- Job: turns a hand's pull into the press stroke of a bench printer, and takes the sideways push that slides the head.
- Datum: the pivot axis. A bronze hub, 18.06 mm outside over a 12.5 mm length, presses into the part.
- A cam follower with an M6 stud stands on a 5 mm spacer on the back face, 102 mm from the pivot, 29° above the horizontal to the left. The stud is 16 mm long: 8 mm of plain 6 mm shank, then 8 mm of thread.
- An 80 mm grip with an M8 screw stands on the front face, 245 mm left and 69 mm above.
- Swing: 35° down. The carriage's top corner lies 152 mm left and 41 mm below the pivot and must be cleared.
- Room front to back: 19 mm.
- Worst load: 250 N down at the grip's middle.
- Handled all day. 400 a year.

Roller and grip do not lie on one line through the pivot. A straight lever at the roller's 29° would put the grip 54 mm higher, so the lever is cranked: it rises through the roller's hole, then runs level to the grip. The bend has a 40 mm radius.

At the roller's hole the pull gives 250 x 156 = 39,000 N·mm. The section there, 13 mm high and 12 mm thick less a 6 mm hole, has 305 mm³, so the stress is 128 MPa. S355 leaves a factor of 2.8, which also covers the twist from the grip standing out in front.

It is laser cut from 12 mm plate, nearly the hub's full seat. The eye is 26 mm across, with 4 mm around the reamed 18 mm bore; the grip's end is 16 mm across, with 4 mm around its 8 mm hole. The roller's hole is tapped M6, but not at full depth: the stud's plain shank reaches 8 - 5 = 3 mm into the lever, and would jam in a thread and leave the spacer loose. So the hole must be opened to 6.1 mm for the first 3.5 mm from the back, which the program does not draw. The stud ends 11 mm in, which leaves 7.5 mm of thread in mesh. Chrome plate stands up to hands, with the fits masked.

CAD program (FreeCAD, mm):

```python
"""Lever."""

from math import cos, radians, sin, tan

import FreeCAD as App
import Part
from FreeCAD import Vector

M6 = 6
M8 = 8
LEVER_T = 12
HUB_SEAT_D = 18
LEVER_W, LEVER_ANGLE, LEVER_RISE, LEVER_REACH, LEVER_R, GRIP_BOSS_R, DRIVE_R = 13, 29, 69, 245, 40, 8, 102
EYE_R = 13
DRIVE = Vector(-DRIVE_R * cos(radians(LEVER_ANGLE)), DRIVE_R * sin(radians(LEVER_ANGLE)), 0)
GRIP = Vector(-LEVER_REACH, LEVER_RISE, 0)

# centre of the bend between the sloping and the level leg
BEND_X = -LEVER_RISE / tan(radians(LEVER_ANGLE)) - LEVER_R * tan(radians(LEVER_ANGLE / 2))
BEND_Y = LEVER_RISE - LEVER_R


def on_bend(radius, angle):
    """A point about the bend's centre, at an angle from +y towards +x."""
    return Vector(BEND_X + radius * sin(radians(angle)), BEND_Y + radius * cos(radians(angle)), 0)


half = LEVER_W / 2
outer, inner = LEVER_R + half, LEVER_R - half
side = Vector(half * sin(radians(LEVER_ANGLE)), half * cos(radians(LEVER_ANGLE)), 0)
grip_top = GRIP + Vector(0, half, 0)
grip_bottom = GRIP - Vector(0, half, 0)

# A band of even width along a line with rounded corners.
outline = [
    Part.LineSegment(side, on_bend(outer, LEVER_ANGLE)),
    Part.Arc(on_bend(outer, LEVER_ANGLE), on_bend(outer, LEVER_ANGLE / 2), on_bend(outer, 0)),
    Part.LineSegment(on_bend(outer, 0), grip_top),
    Part.LineSegment(grip_top, grip_bottom),
    Part.LineSegment(grip_bottom, on_bend(inner, 0)),
    Part.Arc(on_bend(inner, 0), on_bend(inner, LEVER_ANGLE / 2), on_bend(inner, LEVER_ANGLE)),
    Part.LineSegment(on_bend(inner, LEVER_ANGLE), side * -1),
    Part.LineSegment(side * -1, side),
]
band = Part.Face(Part.Wire([curve.toShape() for curve in outline])).extrude(Vector(0, 0, LEVER_T))

# the eye's seam is turned into the band
eye = Part.makeCylinder(EYE_R, LEVER_T)
eye.rotate(Vector(0, 0, 0), Vector(0, 0, 1), 180 - LEVER_ANGLE)
boss = Part.makeCylinder(GRIP_BOSS_R, LEVER_T, GRIP)
lever = band.multiFuse([eye, boss]).removeSplitter()

for at, d in ((Vector(0, 0, 0), HUB_SEAT_D), (DRIVE, M6), (GRIP, M8)):
    lever = lever.cut(Part.makeCylinder(d / 2, LEVER_T, at))

result = lever
Part.show(result)
```
